The fingertip is the part of our four-finger claw that touches the work, which may be a ball, a box or a rod from 8 to 65 mm wide.

It hangs on two M2.5 screws, level with each other and 11.5 mm apart. With the inner screw as datum, the claw's axis lies 45.4 mm inward when open and 11 mm when shut. The tip stays upright throughout. It sits between links whose faces are 6.2 mm apart and whose ends have a 4 mm radius. Four tips close toward the axis at 90° to each other and must be able to reach the shut position.

Joint play lets a loaded tip lean back 2 to 3°. The worst push is 50 N outward, 38.7 mm above the screws. The tip may stand up to 60 mm above them. Dry rooms, 1,200 a year.

The gripping face stands 8 mm inward of the inner screw. Shut, that puts it 3 mm from the axis, where four tips 6 mm thick just meet at their edges and the faces are 6 mm apart. Open, the gap is 75 mm.

I print it flat in ABS, so the grip bends it along its layers. At 6 mm it has 0.1 mm to each link, and chamfered heel edges help it in between them.

The tip is 43.5 mm high from the screws and tapers from both pivots to a narrow end. Two rows of six teeth, 0.5 mm deep, grip the work, with a hollow between them for round things. The heel row stands 1 mm back, which takes up about 1.5° of the lean.

The body has four round holes and a triangular window. At the second round hole up, 50 N × 20.3 mm gives about 7 MPa, counted as solid.

The part in OpenSCAD (millimetres):

```openscad
// Fingertip. Lies flat, with its inner pivot at the origin and its end toward +y.

$fn = 96;

PRINTED = 6;  // thickness of the tip, in ABS
LEAD_IN = 0.5;
EDGE_BREAK = 0.3;
PIVOT_HOLE = 2.7;  // ISO 273 fine for M2.5: a push fit as it prints, a little small
SPAN = 11.5;  // short side of the parallelogram
LINK_W = 8;
EYE_R = LINK_W / 2;  // of the tip round a pivot, as on the links' ends
TIP_L = 43.5;
TIP_FACE = -8;
TIP_END_W = 6.8;
TIP_END_R = 1.2;
HEEL_BACK = 1;
TOOTH_PITCH = 1.6;
TOOTH_DEPTH = 0.5;
TEETH = 6;
BELLY = 2.6;  // depth of the hollow between the two rows of teeth, from the end teeth
TIP_HOLE_D = 4;
TIP_HOLE_X = -0.7;
TIP_HOLE_Y = 10.2;
TIP_HOLE_PITCH = 8.2;
END_HOLE_AT = [-3.5, 36.7];
WINDOW_AT = [3.5, 5];
WINDOW_W = 6.6;
WINDOW_H = 14.5;
WINDOW_R = 0.7;
ARC_STEPS = 40;
eps = 0.01;

row = (TEETH - 0.5) * TOOTH_PITCH;
heel_teeth = [for (i = [0 : 2 * TEETH - 1])
    [TIP_FACE + HEEL_BACK + TOOTH_DEPTH * (1 - i % 2), -EYE_R + i * TOOTH_PITCH / 2]];
end_teeth = [for (i = [0 : 2 * TEETH - 1])
    [TIP_FACE + TOOTH_DEPTH * (i % 2), TIP_L - row + i * TOOTH_PITCH / 2]];
corner = [TIP_FACE + TIP_END_W, TIP_L];
to_corner = corner - [SPAN, 0];
touch = atan2(to_corner.y, to_corner.x) - acos(EYE_R / norm(to_corner));  // where the back leaves the outer eye
corner_centre = [corner.x - TIP_END_R * (1 - sin(touch)) / cos(touch), TIP_L - TIP_END_R];

function arc(centre, r, from, to) =
    [for (i = [0 : ARC_STEPS])
        let (a = from + (to - from) * i / ARC_STEPS)
        centre + r * [cos(a), sin(a)]];

// centre of the circle through three points
function centre_of(a, b, c) =
    let (p = b - a, q = c - a)
    a + [q.y * (p * p) - p.y * (q * q), p.x * (q * q) - q.x * (p * p)] / (2 * cross(p, q));

// points of the hollow, without its ends
function hollow(start, middle, end) =
    let (
        centre = centre_of(start, middle, end),
        r = norm(start - centre),
        from = atan2(start.y - centre.y, start.x - centre.x),
        to = atan2(end.y - centre.y, end.x - centre.x),
        points = arc(centre, r, from, to)
    )
    [for (i = [1 : ARC_STEPS - 1]) points[i]];

module outline() {
    difference() {
        polygon(concat(
            heel_teeth,
            hollow(heel_teeth[2 * TEETH - 1], [TIP_FACE + BELLY, (TIP_L - EYE_R) / 2], end_teeth[0]),
            end_teeth,
            arc(corner_centre, TIP_END_R, 90, touch),
            arc([SPAN, 0], EYE_R, touch, -90)
        ));
        for (i = [0 : 2])
            translate([TIP_HOLE_X, TIP_HOLE_Y + i * TIP_HOLE_PITCH])
                circle(d = TIP_HOLE_D);
        translate(END_HOLE_AT)
            circle(d = TIP_HOLE_D);
        window();
    }
}

module window() {
    translate(WINDOW_AT)
        offset(r = WINDOW_R)
            offset(delta = -WINDOW_R)
                polygon([[0, 0], [WINDOW_W, 0], [0, WINDOW_H]]);
}

// A printed hole's lead-in at its mouth, opening down at z = 0.
module mouth(d) {
    r = d / 2 + EDGE_BREAK;
    translate([0, 0, -eps])
        cylinder(h = r + eps, r1 = r + eps, r2 = 0);
}

module pivot_hole(d) {
    translate([0, 0, -eps])
        cylinder(h = PRINTED + 2 * eps, d = d);
    mouth(d);
    translate([0, 0, PRINTED])
        mirror([0, 0, 1])
            mouth(d);
}

difference() {
    linear_extrude(PRINTED)
        outline();
    // the lead-in between the links
    for (z = [0, PRINTED])
        translate([0, -EYE_R, z])
            rotate([0, 90, 0])
                cylinder(h = 2 * (SPAN + EYE_R), r = LEAD_IN, center = true, $fn = 4);
    for (x = [0, SPAN])
        translate([x, 0, 0])
            pivot_hole(PIVOT_HOLE);
}
```
